An aluminium crane rail hangs from threaded rods. This part sits in the T-slot along the rail's top and gives each rod its hold.

- The slot is 42 mm wide and 21 mm deep inside. Its mouth is 18 mm wide, between lips 8 mm thick.
- The rod is M16 and comes down through the middle of the mouth. A nut and washer on top of the rail clamp the lips against this part.
- Worst load: 2.6 kN straight down, with a loaded trolley right under the rod.
- It is slid in from the rail's end and moved along to suit the site's beams, so it must not jam or turn when the rod is screwed in.
- 240 a year, for a dry indoor crane.

The rail's aluminium lips are the weak side of this joint, so the block has to spread the load along them. I make it 70 mm long. Each lip then takes 1.3 kN about 6.5 mm from its root, which bends it to 11 MPa.

Flat bar of 40 × 20 mm fits the slot as it comes: 2 mm of play in width and 1 mm in depth, enough to slide and too little to turn. The full 20 mm is tapped M16, or 1.25 times the rod's diameter, so the thread is no concern at 2.6 kN.

That leaves a saw cut, one tapped hole and zinc plating. Mild steel is ample, and milling would add nothing, since the bar's own faces do the bearing.

CAD program (build123d, mm):

```python
"""Hanger block."""

from functools import cache
from build123d import *

SIDES = (-1, 1)
TOP = (Align.CENTER, Align.CENTER, Align.MAX)
CLEAR = {4: 4.5, 5: 5.5, 6: 6.6, 8: 9, 10: 11, 12: 13, 16: 17}  # clearance holes
ANGLE_BOLT = 44
BLOCK = (40, 20)
HANGER_BAR = (240, 40, 20)
CLAW_X = 54
PACKER, PACKER_HOLE = (44, 40, 40), 4


def make_drilled_bar(size, holes):
    """Flat bar that lies under z = 0, with holes (x, diameter) on its centre line."""
    with BuildPart() as bar:
        Box(*size, align=TOP)
        for x, d in holes:
            with Locations((x, 0)):
                Hole(d / 2)
    return bar.part


BARS = {"bridge_block": ((120, *BLOCK), [(s * ANGLE_BOLT, 12) for s in SIDES]), "hanger_block": ((70, *BLOCK), [(0, 16)]),
        "hanger_bar": (HANGER_BAR, [(0, CLEAR[16]), *[(s * CLAW_X, CLEAR[10]) for s in SIDES]]), "hanger_packer": (PACKER, [(PACKER_HOLE, CLEAR[10])])}


@cache
def make_hanger_block():
    return make_drilled_bar(*BARS["hanger_block"])


result = make_hanger_block()
```
